A delivery robot's driven wheel hangs on a swinging arm. This pin is the arm's pivot.

Positions are measured along the pin from its middle.
- Two fixed steel cheeks, from 16.5 to 21.5 mm on each side, with holes reamed to 10.00 mm
- The arm turns on two plastic bushes of 10.04 mm bore, from 6 to 16 mm on each side
- The arm swings 8.4 degrees each way, all day
- Worst load, with the whole robot on one wheel: 700 N across the pin, and a 30 N m couple that tilts the arm between the cheeks
- The pin must not creep out sideways, and must come out for service with hand tools
- It sits 44 mm above floors that are mopped wet
- 2,000 a year

Wet floors and plastic bushes call for a smooth pin that doesn't rust, so I take stainless 303, which also turns well. The shank is ground to 9.96 mm: 0.04 mm loose in the cheeks, so it slides in by hand, and 0.08 mm loose in the bushes.

Bending peaks at the bushes, 8 mm from the middle of each cheek. The couple gives 30,000 / 38 x 8 = 6.3 N m and the cross load 350 x 8 = 2.8 N m. On 97 mm³ that is about 95 MPa, well under the steel's yield.

A clip at each end keeps the pin in place. The grooves are 8 mm in diameter and 1.1 mm wide, and start 21.75 mm from the middle, just outside the cheeks, where the pin carries no bending. At 50 mm overall, about 2 mm remains beyond each groove. Both ends are alike, so one turning program cuts them, and 0.5 mm chamfers lead the pin into the bushes.

The model, in build123d:

```python
"""Pivot pin."""

from build123d import *

PIN_D = 10
PIN_L = 50
FORK_GAP = 33
FORK_T = 5
PIN_GROOVE = FORK_GAP / 2 + FORK_T + 0.25

with BuildPart() as pin:
    Cylinder(PIN_D / 2 - 0.02, PIN_L)
    chamfer(pin.edges().filter_by(GeomType.CIRCLE), 0.5)
    with BuildSketch(Plane.XY.offset(PIN_GROOVE), Plane.XY.offset(-PIN_GROOVE - 1.1)):  # grooves to DIN 6799
        Circle(PIN_D)
        Circle(4, mode=Mode.SUBTRACT)
    extrude(amount=1.1, mode=Mode.SUBTRACT)

result = pin.part
```
